Inside each pole of a 200 A breaker, this conductor takes the current from the cable lug to the fixed contact.
- Datum: centre of the fixed contact; y toward the cable end, x across.
- It lies on a flat moulded bed. Room: 24.3 mm wide, from a wall at y = -6.2 to the case's open end at y = 61.6.
- Fixed contact: 6 x 10 mm, brazed on at y = 0, pressed down with about 24 N.
- Arc runner: 16 mm wide, brazed on from y = 5.3 to 17.3.
- Bed: pilot holes for 2.9 mm tapping screws at x = -5.5 and 5.5, y = 23; a peg 3.8 mm across and 2.5 high at y = 32.
- Cable lug: 24 x 24 mm, centred at y = 45.7, M6 screw from below. Its cable screw is tightened hard.
- 200 A continuous, 22 kA fault.
- Three per breaker, 18,000 a year.

Contact, runner and lug all sit on the same face, so the strap can stay flat. A blanking die then makes it, with no bend to hold in tolerance under the contact. It is copper, tin plated for the lug joint.

The width of 24 mm matches the lug and fits the bed. At 4 mm thick the section is 96 mm2. The weakest place is across the two screw holes, where (24 - 2 x 3.3) x 4 = 69.6 mm2 remain, and 200 / 69.6 = 2.9 A/mm2.

Tightening the cable screw tries to twist the lug and the strap with it. The side walls of the bed take that: with 0.15 mm at each side they stop the strap before it has turned 1 degree, while the play round the screws and the peg would let it turn about 1.5. Two screws hold the strap down, and a peg places it. The peg's hole is 4 mm, which leaves 0.1 mm at each side and keeps the contact under its moving partner. The peg ends inside the strap's thickness, so the lug, whose edge just overlaps it, still lies flat.

The strap is 62 mm long and stops 5.6 mm inside the open end of the case.

The model, in CadQuery:

```python
"""Line strap. Here y counts from the breaker's middle: the brief's datum, the centre of the fixed contact, lies at y = 27. The underside is z = 0."""

import cadquery as cq

SIDES = (-1, 1)
STRAP_HOLE = 6.4
TERMINAL_Y = 72.7
LINE_T = 4
LINE_W = 24
CONTACT_Y = 27
CONTACT_L = 10
LINE_FIXINGS = [(s * 5.5, 50) for s in SIDES]
LINE_PEG_Y = 59
LINE_PEG_HOLE = 4
LINE_END_Y = 83
TAPPING_HOLE = 3.3

LINE_START_Y = CONTACT_Y - CONTACT_L / 2 - 1

strap = (
    cq.Workplane("XY")
    .center(0, (LINE_START_Y + LINE_END_Y) / 2)
    .rect(LINE_W, LINE_END_Y - LINE_START_Y)
    .extrude(LINE_T)
    .edges("|Z")
    .fillet(2)
)

holes = (
    cq.Workplane("XY")
    .pushPoints(LINE_FIXINGS)
    .circle(TAPPING_HOLE / 2)
    .extrude(LINE_T)
    .moveTo(0, LINE_PEG_Y)
    .circle(LINE_PEG_HOLE / 2)
    .extrude(LINE_T)
    .moveTo(0, TERMINAL_Y)
    .circle(STRAP_HOLE / 2)
    .extrude(LINE_T)
)

result = strap.cut(holes)
```
